Background: two circuit boards and six push buttons sit behind a lid on the side of a robot. The lid closes a cast box against wood dust and comes off with the boards attached.

Requirements, from the lid's centre:
- Box rim 230 × 190 mm with 12 mm corners; M6 screws at (±104, ±84) and (0, ±84), through a 2 mm rubber gasket that is squeezed to 1.6 mm.
- Board one has screws at (±70, −1) and (±70, −61); board two at (±70, 19), (±70, 59) and (±20, 59.5). Both stand 9 mm behind the lid's back, on spacers with 4.2 mm shanks that are 12 mm long and start flush with its front.
- Six buttons at y = 50, 20 mm apart and centred, each under a rubber boot for a 10 mm hole.
- People press the buttons hard in an emergency.
- 300 a year.

Both boards hang on this lid, so it is a flat plate that can lie on a bench with the boards facing up. I use 3 mm S235. It holds the pressed-in spacers firmly, but with screws up to 168 mm apart it is too weak for a gasket of solid rubber. To squeeze that by 0.4 mm takes at least 0.7 MPa, or 18 N per mm along the 26 mm wide rim, and even half the lid's width would then bow 0.7 mm and leave the gasket loose between the screws. I therefore ask the gasket's designer for soft closed-cell sponge rubber, also 2 mm thick. It takes about 0.05 MPa, and the lid then bows 0.05 to 0.25 mm, depending on how firmly the screws hold its ends, so that at least 0.15 mm of the squeeze is left midway between them. As the sponge pushes back with only about 150 N per screw, a tightened M6 would crush it flat. I therefore also ask for 13 mm screw holes in the gasket, each with a 1.6 mm thick M6 washer in it, on which the lid comes to rest. The lid needs no change for them: round its 6.6 mm holes, the 12 mm washers bear on a ring 2.7 mm wide.

The outline repeats the box rim, 230 × 190 mm with 12 mm corners, so the gasket is covered to its edge. Six 6.6 mm holes take the M6 screws, ten 4.2 mm holes the spacers and six 10 mm holes the boots. Two of the spacers stand close to the button row and back the board where it is pressed.

With no bends and no threads, the part is finished on the laser. It is tumbled afterwards, because a burr would cut the boots or the gasket, and then painted.

CAD program (FreeCAD, mm):

```python
"""Board cover."""

import FreeCAD as App
import Part
from FreeCAD import Vector


def corners(u, v, centre=(0, 0)):
    return [(centre[0] + a * u, centre[1] + b * v) for a, b in ((1, 1), (-1, 1), (-1, -1), (1, -1))]


HATCH = (230, 190, 3)
HATCH_CORNER = 12
HATCH_SCREWS = corners(104, 84) + [(0, 84), (0, -84)]
BOARD = (150, 70)
BRAKE_BOARD = (150, 50)
BOARD_AT, BRAKE_BOARD_AT = (0, -31), (0, 39)
BUTTONS = [(-50 + 20 * k, 11) for k in range(6)]

BOARD_SCREWS = corners(BOARD[0] / 2 - 5, BOARD[1] / 2 - 5)
BRAKE_BOARD_SCREWS = corners(BRAKE_BOARD[0] / 2 - 5, BRAKE_BOARD[1] / 2 - 5) + [(-20, 20.5), (20, 20.5)]
STANDOFFS = [(at[0] + u, at[1] + v) for at, screws in ((BOARD_AT, BOARD_SCREWS), (BRAKE_BOARD_AT, BRAKE_BOARD_SCREWS)) for u, v in screws]
BOOTS = [(BRAKE_BOARD_AT[0] + u, BRAKE_BOARD_AT[1] + v) for u, v in BUTTONS]
thick = HATCH[2]
holes = [(6.6, HATCH_SCREWS), (4.2, STANDOFFS), (10, BOOTS)]

plate = Part.makeBox(HATCH[0], HATCH[1], thick, Vector(-HATCH[0] / 2, -HATCH[1] / 2, 0))
plate = plate.makeFillet(HATCH_CORNER, [e for e in plate.Edges if e.BoundBox.ZLength > thick / 2])
for d, places in holes:
    plate = plate.cut([Part.makeCylinder(d / 2, thick + 2, Vector(u, v, -1)) for u, v in places])

result = plate
Part.show(result)
```
